This housing carries a powered turning axis for welding jigs. Datum: the axis and the face that takes the reducer.

- Reducer: 250 mm flange, 200 mm pilot, eight M10 on 230 mm. Behind the face, its 160 mm gear and screw heads reach 49 mm deep, in grease.
- Motor: axis 102 mm below, flange 70 mm behind the face, 70 mm pilot, four M5 on 90 mm. Its pinion is 52 mm across.
- A 65 mm shaft leaves at the back through a 65 x 80 x 8 seal.
- Pedestal: 380 mm below the axis, with four M16 threads, 328 mm across by 100 mm along, centred 74 mm behind the face, and two 10 mm dowels 328 mm apart.
- Also at the back: a brush holder, three M4 on 98 mm; a hood, four M6 on a 200 mm square; an encoder battery box, two M4 68 mm apart, centred 112 mm above the axis.
- Load: 2.45 kN, 71 mm ahead of the face; 680 N m peak.
- 50 a year.

Reducer, gears and motor must share one tight, stiff block, and its weight does no harm on a pedestal. I choose sand-cast iron: welded plates would need long grease-tight seams, and 50 a year carry a pattern.

The upper body is only 70 mm thick, from reducer face to motor face. One core forms the gear chamber, bored 55 mm deep, 6 mm more than gear and screws need. The remaining 15 mm of back wall holds the seal. A 58 mm bore opens into the chamber for the pinion.

Below, the body deepens to 224 mm for a steady foot. A pocket from behind leaves side walls there that taper from 21 mm in front to 11 mm at the back. The foot is 370 mm wide and 35 mm thick, 30 mm under the screw heads; 680 N m over 328 mm loads each side with 2.1 kN. Walls have 1.5° of draft, and machined faces 4 to 6 mm of stock. Two M10x1 ports let grease in and out.

CAD program (build123d, mm):

```python
"""Head housing."""

import math
from functools import cache
from typing import NamedTuple
from build123d import *

PITCH = {3: 0.5, 4: 0.7, 5: 0.8, 6: 1, 8: 1.25, 10: 1.5, 12: 1.75, 16: 2, 24: 3}  # ISO 261 coarse
CLEARANCE = {3: 3.4, 4: 4.5, 5: 5.5, 6: 6.6, 8: 9, 10: 11, 12: 13.5, 16: 18}
COUNTERBORE = {3: 6.5, 4: 8, 5: 10, 6: 11, 8: 15}
DRILL_POINT = 0.3  # of the diameter, at 118 degrees
slip = 0.04
iron_stock = 4
draft = 1.5
BASE = (Align.CENTER, Align.CENTER, Align.MIN)
HANG = (Align.CENTER, Align.CENTER, Align.MAX)
FLIP = Rot(180, 0, 0)


def ring(pcd, n, phase=0.5):
    """n spots on a bolt circle, the first one phase steps from +x."""
    return [(pcd / 2 * math.cos(a), pcd / 2 * math.sin(a)) for a in (2 * math.pi * (k + phase) / n for k in range(n))]


def row(pitch, n):
    return [(k - (n - 1) / 2) * pitch for k in range(n)]


def grid(xs, ys):
    return [(x, y) for x in xs for y in ys]


def about(centre, spots):
    return [(centre[0] + x, centre[1] + y) for x, y in spots]


def top(level, spots=((0, 0),), plane=Plane.XY):
    """Places on a face that looks along the plane's normal."""
    return [plane.location * Pos(x, y, level) for x, y in spots]


def under(level, spots=((0, 0),), plane=Plane.XY):
    """Places on a face that looks against it."""
    return [place * FLIP for place in top(level, spots, plane)]


class Holes(NamedTuple):
    """Equal holes. kind: drill, ream or tap; sunk: depth of a counterbore of diameter seat."""
    places: list
    d: float
    depth: float
    kind: str = "drill"
    blind: bool = False
    pitch: float = 0
    sunk: float = 0
    seat: float = 0

    @property
    def drill_d(self):
        return {"drill": self.d, "ream": round(self.d - 0.2, 1), "tap": self.d - self.pitch}[self.kind]

    @property
    def drill_depth(self):
        return self.depth + {"drill": 0, "ream": 0.5, "tap": 3 * self.pitch}[self.kind] * self.blind

    def cutter(self):
        mouth = [(self.seat, 0), (self.seat, -self.sunk), (self.d, -self.sunk)] if self.sunk else [(self.d, 0)]
        pilot = [(self.drill_d, -self.depth), (self.drill_d, -self.drill_depth)] if self.drill_depth > self.depth else []
        tip = -self.drill_depth - DRILL_POINT * self.drill_d * self.blind
        return Solid.revolve(half_section([(0, 0), *mouth, (self.d, -self.depth), *pilot, (0, tip)]), 360, Axis.Z)


def clear(places, m, depth, sunk=0):
    return Holes(places, CLEARANCE[m], depth, sunk=sunk, seat=COUNTERBORE[m] if sunk else 0)


def tapped(places, m, depth, blind=True, pitch=None):
    return Holes(places, m, depth, "tap", blind, pitch or PITCH[m])


def reamed(places, d, depth, blind=False):
    return Holes(places, d, depth, "ream", blind)


def grease_ports(places, depth, blind=True, sunk=0):
    """M10x1 for DIN 908 plugs. Each gear chamber has an inlet and an outlet, which also vents it"""
    return Holes(places, 10, depth, "tap", blind, 1, sunk, 18 * bool(sunk))


def zero_marks(places, depth=3):
    """Two dimples line up across each joint at its zero. They pick the motor's turn, and its encoder gives the rest"""
    return Holes(places, 3, depth, blind=True)


class Bore(NamedTuple):
    """A round pocket or seat with a lead-in chamfer; cored: the diameter that is open before it is cut."""
    places: list
    d: float
    depth: float
    cored: float = 0
    lead: float = 0

    def cutter(self):
        mouth = [(self.d + 2 * self.lead, 0), (self.d, -self.lead)] if self.lead else [(self.d, 0)]
        return Solid.revolve(half_section([(0, 0), *mouth, (self.d, -self.depth), (0, -self.depth)]), 360, Axis.Z)


class Flat(NamedTuple):
    """An open face, length by width, with stock above it."""
    places: list
    length: float
    width: float
    stock: float

    def cutter(self):
        return Solid.make_box(self.length, self.width, self.stock + 1, Plane((-self.length / 2, -self.width / 2, 0)))


class Servo(NamedTuple):
    """A housed AC servo with brake and absolute encoder; z = 0 is its flange, the shaft points to +z."""
    side: float
    plate: float
    pilot: float
    pilot_h: float
    pcd: float
    m: int
    shaft: float
    shaft_l: float
    key: float
    length: float
    plug_h: float

    @property
    def spots(self):
        return ring(self.pcd, 4)

    @property
    def holes(self):
        return clear(under(-self.plate, self.spots), self.m, self.plate)

    @property
    def plug(self):
        return (-self.side / 2 - self.plug_h, 0, -0.45 * self.length)


class Reducer(NamedTuple):
    """A reducer with its own output bearing; z = 0 is the output face, the flange lies from -front to -back."""
    od: float
    pcd: float
    n: int
    m: int
    nose: float
    front: float
    back: float
    pilot: float
    length: float
    out_d: float
    out_pcd: float
    out_n: int
    out_m: int
    hub: float
    hub_front: float
    tail: float
    bore: float = 0
    cord: float = 0
    mouth: float = 0  # the output's opening, where it is wider than the bore

    @property
    def spots(self):
        return ring(self.pcd, self.n)

    @property
    def o_ring(self):
        return self.pilot + 4, self.cord

    @property
    def out_spots(self):
        return ring(self.out_pcd, self.out_n)

    @property
    def holes(self):
        return clear(top(-self.front, self.spots), self.m, self.back - self.front)

    @property
    def out_holes(self):
        return tapped(top(0, self.out_spots), self.out_m, 2.5 * self.out_m)


class Gear(NamedTuple):
    module: float
    teeth: int
    width: float
    backlash: float = 0.1

    @property
    def pitch_d(self):
        return self.module * self.teeth

    @property
    def tip_d(self):
        return self.pitch_d + 2 * self.module


head_x = -6645
head_h = 380
servo_750 = Servo(80, 8, 70, 3, 90, 5, 19, 35, 6, 150, 12)
hollow = Reducer(250, 230, 8, 10, 204, 22, 44, 200, 66, 176, 146, 12, 8, 104, 30, 6, 68, 3)
centre_gear, motor_gear = Gear(2, 78, 18), Gear(2, 24, 20)
gear_centres = (centre_gear.pitch_d + motor_gear.pitch_d) / 2
chamber, lobe_d, lobe_floor = 55, 58, 21  # the gear chamber's depth under the reducer seat
tube_d = 65
seal_d = 80
seal_w = 8
head_seat_x, head_r, head_corner = -6571, 140, 40
head_part, head_back, head_depth, head_box_y = -34, -70, 220, -200
head_foot_w, head_foot_t, head_wall = 370, 30, 16
head_bolts = grid([head_x - head_seat_x + x for x in row(100, 2)], [-164, 164])
head_dowels = grid([head_x - head_seat_x], [-164, 164])
battery_spots = grid(row(68, 2), [0])
head_battery_at = (0, 112)
head_hold_spots = grid([-122, 122], [-170]) + grid([-70, 70], [-290]) + grid([-116, 116], [116])
spacer_spots = grid(row(200, 2), row(200, 2))
brush_screws = ring(98, 3, 0.25)
head_motor = (0, -gear_centres)
head_cuts = {
    "hold": Holes(top(iron_stock, head_hold_spots), 9, iron_stock - head_back + iron_stock),
    "seat": Bore(top(iron_stock), 2 * head_r + 4, iron_stock, hollow.pilot - 14),
    "chamber": Bore(top(0), hollow.pilot + slip, chamber, hollow.pilot - 14, 1),
    "roof": Bore(top(iron_stock - chamber), hollow.pilot - 10, iron_stock),
    "seal": Bore(top(-chamber), seal_d, seal_w, lead=0.5),
    "shaft way": Bore(top(-chamber - seal_w), tube_d + 3, -head_back - chamber - seal_w + iron_stock),
    "case screws": tapped(top(0, hollow.spots), hollow.m, 21),
    "back": Flat(under(head_back, [(0, -4)]), 2 * head_r + 10, 2 * head_r + 16, iron_stock),
    "motor pilot": Bore(under(head_back, [head_motor]), servo_750.pilot + slip, servo_750.pilot_h + 1, lead=0.5),
    "lobe": Bore(under(head_back + servo_750.pilot_h + 1, [head_motor]), lobe_d, -head_back - servo_750.pilot_h - 1 - lobe_floor),
    "motor screws": tapped(under(head_back, about(head_motor, servo_750.spots)), servo_750.m, 9.5),
    "spacer studs": tapped(under(head_back, spacer_spots), 6, 12),
    "insulator screws": tapped(under(head_back, brush_screws), 4, 7),
    "battery screws": tapped(under(head_back, about(head_battery_at, battery_spots)), 4, 9),
    "grease ports": grease_ports(under(head_back, [(0, 85), (60, -62)]), -head_back - chamber, False),
    "foot": Flat(under(-head_h, [((iron_stock - head_depth) / 2, 0)], Plane.ZX), head_depth + 20, head_foot_w + 10, 2 * iron_stock),
    "bolts": clear(top(head_foot_t - head_h + 5, head_bolts, Plane.ZX), 16, head_foot_t + 5),
    "bolt seats": Bore(top(head_foot_t - head_h + 5, head_bolts, Plane.ZX), 26, 5),
    "dowels": reamed(under(-head_h, head_dowels, Plane.ZX), 10, 20, True),
    "zero mark": zero_marks(top(head_r, [(-10, 0)], Plane.ZX)),
}


def corners(section_):
    """(radius, z) corners of a turned section given as (diameter, z, chamfer)."""
    points, out = [Vector(p[0] / 2, p[1]) for p in section_], []
    for k, here in enumerate(points):
        size = section_[k][2] if len(section_[k]) > 2 else 0
        near = (points[k - 1], points[(k + 1) % len(points)])
        out += [here + (p - here).normalized() * size for p in near] if size else [here]
    return [(p.X, p.Y) for k, p in enumerate(out) if (p - out[k - 1]).length > 1e-6]


def half_section(section_):
    return Face(Wire.make_polygon([(r, 0, z) for r, z in corners(section_)]))


def plate(length, width, corner=0, at=(0, 0), holes=(), slots=()):
    """A rectangle with round corners, round holes (spot, diameter) and windows (spot, length, width, radius)."""
    with BuildSketch() as sketch:
        with Locations(at):
            RectangleRounded(length, width, corner) if corner else Rectangle(length, width)
        for spot, d in holes:
            with Locations(spot):
                Circle(d / 2, mode=Mode.SUBTRACT)
        for spot, *size in slots:
            with Locations(spot):
                RectangleRounded(*size, mode=Mode.SUBTRACT)
    return sketch.sketch


def machine(*features):
    """Cuts holes, bores and flats from the part that is being built."""
    for feature in features:
        with Locations(*feature.places):
            add(feature.cutter(), mode=Mode.SUBTRACT)


def boss(d, z0, z1, at=(0, 0), plane=Plane.XY, mode=Mode.ADD):
    """A drafted round boss, d across at z1, that widens toward z0."""
    wide = d + 2 * abs(z1 - z0) * math.tan(math.radians(draft))
    with Locations(*top(0, [at], plane)):
        add(Solid.revolve(half_section([(0, z0), (wide, z0), (d, z1), (0, z1)]), 360, Axis.Z), mode=mode)


def drafted(sketch, z0, z1, plane=Plane.XY, mode=Mode.ADD):
    """The sketch at z0, narrowing toward z1."""
    extrude(plane.offset(z0).location * sketch, abs(z1 - z0), dir=plane.z_dir * math.copysign(1, z1 - z0), taper=draft, mode=mode)


@cache
def head_skin():
    with BuildPart() as part:
        tall = head_h + head_r + 2 * iron_stock
        with BuildSketch() as front:
            Circle(head_r)
            Rectangle(2 * head_r, head_h + 2 * iron_stock - 2, align=HANG[1:], mode=Mode.ADD)
        low = -head_h - 2 * iron_stock + 2
        with BuildSketch() as block:
            with Locations((0, low)):
                Rectangle(2 * head_r, tall - 2, align=BASE[1:])
            fillet(block.vertices().group_by(Axis.Y)[-1], head_corner)
        foot = plate(head_foot_w, head_foot_t + 5 - head_h - low, at=(0, (low + head_foot_t + 5 - head_h) / 2))
        box = plate(2 * head_r, head_box_y - low, at=(0, (low + head_box_y) / 2))
        for sketch, z in ((front.sketch, iron_stock), (foot, iron_stock), (block.sketch, head_back - iron_stock), (box, -head_depth), (foot, -head_depth)):
            drafted(sketch, head_part, z)
        pocket = plate(2 * (head_r - head_wall), head_h + head_box_y - head_wall - head_foot_t, 20, (0, (head_box_y - head_wall + head_foot_t - head_h) / 2))
        drafted(pocket, -head_depth, head_part, mode=Mode.SUBTRACT)
    return part.part


def head_room():
    with BuildPart() as part:
        boss(hollow.pilot - 11, iron_stock, iron_stock - chamber)
    return part.part


with BuildPart() as part:
    add(head_skin())
    add(head_room(), mode=Mode.SUBTRACT)
    machine(*head_cuts.values())

result = part.part
```
